This piece closes the rear of a small drawer that is pushed home against stop blocks hanging from the board above. The blocks catch the drawer's front, and the back has to travel under them when the drawer is taken out. Heights are from the surface that the drawer slides on, in mm.
- Drawer sides: inner faces 373.5 apart, tops at 140.
- Drawer bottom: upper face at 9; the back stands on it, flush with its rear edge.
- Stop blocks: lower faces at 136.
- The drawer can lift by 3 in its opening.
- Contents: 110 high and 50 N, and they may slide against the back.
- Room air up to 70 % humidity.
- Number: 300 a year.

Height is the one real choice. The back must hold in contents 110 high, yet pass under blocks at 136 while the drawer is lifted by 3. I make it 123 high: its top is at 132, or 135 when lifted, which leaves 1 mm. In a humid summer it grows about 1 mm, but the sides grow too and reduce the lift, so it still passes.

It is cedar, planed and sawn to 373.5 x 10 x 123 mm, with the grain along its length so that it doesn't push the sides apart. If all 50 N bears at mid-length, the stress is 50 x 373.5 / 4 over 2,050 mm³, about 2.3 MPa, so 10 mm is ample.

Glue and 3 mm bamboo pins hold it. There are three 2.9 mm holes in each end and two from below, drilled with the drawer in its clamps.

The part in OpenSCAD (millimetres):

```openscad
// Small drawer back. Z = 0 is its lower edge, 9 mm above the surface that the drawer slides on.

$fn = 96;

WIDTH = 850;
HEIGHT = 365;
BOARD = 20;
BASE = 39;
INSIDE = WIDTH - 2 * BOARD;
OPENING = (HEIGHT - BASE - 2 * BOARD) / 2;
SIDE_PLAY = 1.5;
TOP_PLAY = 3;
WALL = 10;
FLOOR = 9;  // the floor is plywood
PIN_LENGTH = 25;
PIN_HOLE = 2.9;
CORNER_PINS = [40, 80, 120];
PIN_PITCH = 200;
BACK_DROP = 8;  // the drawer's back passes under the stops
SMALL = (INSIDE - BOARD) / 2 - SIDE_PLAY;
FRONT = OPENING - TOP_PLAY;

width = SMALL;
count = round(width / PIN_PITCH);

// Pins through the drawer's sides, into the ends of the back
module side_pins() {
    for (z = CORNER_PINS)
        translate([-width / 2, WALL / 2, z - FLOOR])
            rotate([0, 90, 0])
                cylinder(h = PIN_LENGTH, d = PIN_HOLE);
}

// Pins up through the drawer's floor
module floor_pins() {
    for (i = [0 : count - 1])
        translate([(i - (count - 1) / 2) * PIN_PITCH, WALL / 2, -FLOOR])
            cylinder(h = PIN_LENGTH, d = PIN_HOLE);
}

module back() {
    difference() {
        translate([-(width - 2 * WALL) / 2, 0, 0])
            cube([width - 2 * WALL, WALL, FRONT - FLOOR - BACK_DROP]);
        side_pins();
        mirror([1, 0, 0]) side_pins();
        floor_pins();
    }
}

back();
```
